The knee of a circuit breaker's closing toggle needs a pin that joins three links and carries a cam roller at each end. Measured from the middle plane, a 4 mm link lies in the centre, two 3 mm links lie from 2.2 to 5.2 mm on either side, all with 6.03 mm bores, and needle bearings for a 6 mm shaft, without inner rings of their own, lie from 6.3 to 12.3 mm inside the rollers, which must not wander outward. The rollers touch their drive cams from 7.5 to 12 mm. Beyond them the charging cams turn past the pin's ends, with their inner faces 15 mm from the middle plane. Each roller may press with an estimated 1.4 kN at a 145 kA fault; 4,000 pins a year, greased once for 10,000 operations.

The needles run straight on this pin, so its surface is a bearing race. That decides the steel: 16MnCr5, turned, case-hardened to 58 HRC and 0.4 mm deep, then ground to 5.99 mm. The same diameter leaves 0.04 mm of play in the links, so one plain shank serves all five places.

Under the case the core stays tough, which the bending needs. In the middle it is at most 1400 N x 9.8 mm / 21 mm³ = 650 MPa, counting no relief from the links' width.

A head 9 mm across holds one roller and a clip holds the other, each 12.4 mm from the middle. The clip's 4 mm groove thus lies outside the bearings, where the pin no longer bends.

The head is only 1.5 mm thick and the tail ends 1.8 mm past the start of the groove. They clear the charging cams by 1.1 and 0.8 mm.

The part in OpenSCAD (millimetres):

```openscad
// Knee pin. z runs from the head's inner face to the tail; the middle plane lies at z = 12.4.

$fn = 96;

PIN_D = 6;
RACE_D = 5.99;

KNEE_GRIP = 12.4;
grip = 2 * KNEE_GRIP;
groove = 4;    // for a DIN 6799 clip
wide = 0.8;
edge = 0.3;

head_r = (PIN_D + 3) / 2;
head_h = 1.5;
r = RACE_D / 2;
end = grip + wide + 1;

// a turned bar along z, with both ends chamfered
rotate_extrude()
    polygon([
        [0, -head_h],
        [head_r - edge, -head_h],
        [head_r, -head_h + edge],
        [head_r, 0],
        [r, 0],
        [r, grip],
        [groove / 2, grip],
        [groove / 2, grip + wide],
        [r, grip + wide],
        [r, end - edge],
        [r - edge, end],
        [0, end]
    ]);
```
